Design a toy robot's left hand. It appears to hold a blaster by an upright handle, yet must release it when the arm swings outward.

Datum: floor under the wheel axle, −y forward, +x the robot's left, mm.
- Handle: 11 across, axis at x 51.3, y −12.5. It is free between z 118 and 148.
- Arm: swings 18° outward about a fore-and-aft axis at x 67, z 198.
- Forearm: ends at y 11, split at x 67. Its outer half has a recess 2.35 deep from the split, z 120.85 to 141.15. Its inner half has two slots at z 125 and 137, 1.8 wide, reaching in to x 59.85. A screw crosses at y 22, z 131, between two bosses 2.2 apart.

The worst load is a child's 10 N sideways at the handle. The hand may also hit the floor from 850 mm. Output: 100,000 a year.

To let the handle go, the hand is a hollow box open toward the robot's middle, at x 45. A slot 11.6 mm wide runs through its top and bottom and ends just past the handle. The handle therefore leaves sideways as the arm swings. The same open side lets the core out, so the fist is moulded in ABS without slides. Walls are 1.8 mm, the thumb's 1.35 mm; shallow grooves and a raised first finger draw the fingers, and a thumb rises behind the handle.

The wrist is a tongue, 20 mm high and 2.2 mm thick, clamped between the forearm's bosses by the screw. The side load acts 23.5 mm ahead of the forearm's end: 235 N mm. A flat tongue would see 235 / 16 = 15 MPa there and bend visibly. Two ribs of 1.5 mm, drafted to 1.3 mm at their tips and running 7 mm inward into the forearm's slots, raise the section to about 56 mm³ and bring the stress to 4 MPa.

CAD program (OpenSCAD, mm):

```openscad
/* Fist left. */

$fn = 96;

WALL = 1.8;
DRAFT = 1.2;
PIN_DRAFT = 0.6;
PLAY = 0.15;  // between mouldings that are fixed to each other
SCREW_CLEAR = 2.9;
ARM_X = 67;
WRIST_Y = 11;
WRIST_SCREW = [22, 131];
WRIST_HALF = 10;
WRIST_T = 2.2;
WRIST_RIBS = [-6, 6];
WRIST_RIB = [1.5, 7];
FIST_PLAN = [[30, -22.2], [59, -21.6], [68.3, -14], [69.6, 20], [30, 20]];
FIST_Z = [118, 143];
FIST_IN_X = 45;
FINGER_GAPS = [124, 130, 136];
THUMB_SIDE = [[-5.3, 153], [0, 136], [9.5, 136], [-0.5, 160], [-5.3, 160]];
THUMB_X = 57;
HANDLE_AT = [51.3, -12.5];
HANDLE_D = 11;

function rect(u0, u1, v0, v1) = [[u0, v0], [u1, v0], [u1, v1], [u0, v1]];

// The outward normal of the edge that leaves each corner of a counterclockwise outline.
function normals(outline) = [
    for (k = [0 : len(outline) - 1])
        let (d = outline[(k + 1) % len(outline)] - outline[k])
            [d.y, -d.x] / norm(d)
];

function grown(outline, by) =
    let (out = normals(outline), n = len(outline))
    [
        for (k = [0 : n - 1])
            let (a = out[(k + n - 1) % n], b = out[k])
                outline[k] + by * (a + b) / (1 + a * b)
    ];

// A [y, z] outline extruded along x; it narrows by the draft, or widens if that is negative.
module pad(outline, start, end, draft = DRAFT) {
    n = len(outline);
    polyhedron(
        points = [
            for (x = [min(start, end), max(start, end)])
                for (p = grown(outline, -abs(x - start) * tan(draft)))
                    [x, p.x, p.y]
        ],
        faces = [
            [for (k = [0 : n - 1]) k],
            [for (k = [n - 1 : -1 : 0]) n + k],
            for (k = [0 : n - 1]) [k, n + k, n + (k + 1) % n, (k + 1) % n]
        ]
    );
}

// A side outline drafted from the parting plane. With wall: the room inside it, open at the parting plane.
module drafted(side, end, wall) {
    past = wall == 0 ? 0 : 1;
    pad(grown(side, past * tan(DRAFT) - wall / cos(DRAFT)), FIST_IN_X - past, end);
}

module hand(wall) {
    intersection() {
        translate([0, 0, 100])
            linear_extrude(60)
                offset(delta = -wall)
                    polygon(FIST_PLAN);
        drafted(rect(-40, WRIST_Y - PLAY + 3 * wall, FIST_Z[0], FIST_Z[1]), 80, wall);
    }
}

module thumb(wall) {
    drafted(THUMB_SIDE, THUMB_X - wall, wall);
}

module fist_bodies(wall) {
    hand(wall);
    thumb(wall * 0.75);
}

// The ribs that stiffen the fist's tongue.
module wrist_ribs() {
    half = WRIST_RIB[0] / 2;
    for (z = WRIST_RIBS)
        pad(rect(-4, WRIST_SCREW[0] + 4.5, WRIST_SCREW[1] + z - half, WRIST_SCREW[1] + z + half),
            ARM_X + 1, ARM_X - WRIST_RIB[1], PIN_DRAFT);
}

module finger_grooves() {
    difference() {
        for (z = [FINGER_GAPS[0], FINGER_GAPS[1]])
            pad(rect(-30, -13, z - 0.3, z + 0.3), FIST_IN_X - 1, 75, -0.6);
        translate([-0.6, 0.5, 0])
            hand(0);
    }
}

module shell() {
    difference() {
        union() {
            fist_bodies(0);
            // the first finger
            intersection() {
                hand(-0.8);
                pad(rect(-30, -1, FINGER_GAPS[2] + 0.5, FIST_Z[1] - 0.7), FIST_IN_X, 75, 0.6);
            }
        }
        finger_grooves();
        pad(rect(-13.4, -12.6, 110, 150), 67.7, 75, -DRAFT);
        fist_bodies(WALL);
    }
}

module fist_left() {
    gap = HANDLE_D / 2 + 0.3;
    difference() {
        union() {
            shell();
            // tongue
            translate([ARM_X, WRIST_Y - 2, WRIST_SCREW[1] - WRIST_HALF])
                cube([WRIST_T, WRIST_SCREW[0] + 4.5 - (WRIST_Y - 2), 2 * WRIST_HALF]);
            wrist_ribs();
        }
        translate([ARM_X - 1, WRIST_SCREW[0], WRIST_SCREW[1]])
            rotate([0, 90, 0])
                cylinder(d = SCREW_CLEAR, h = 4);
        pad(rect(HANDLE_AT.y - gap, HANDLE_AT.y + gap, 110, 146),
            HANDLE_AT.x + HANDLE_D / 2 + 0.05, FIST_IN_X - 1, -DRAFT);
    }
}

fist_left();
```
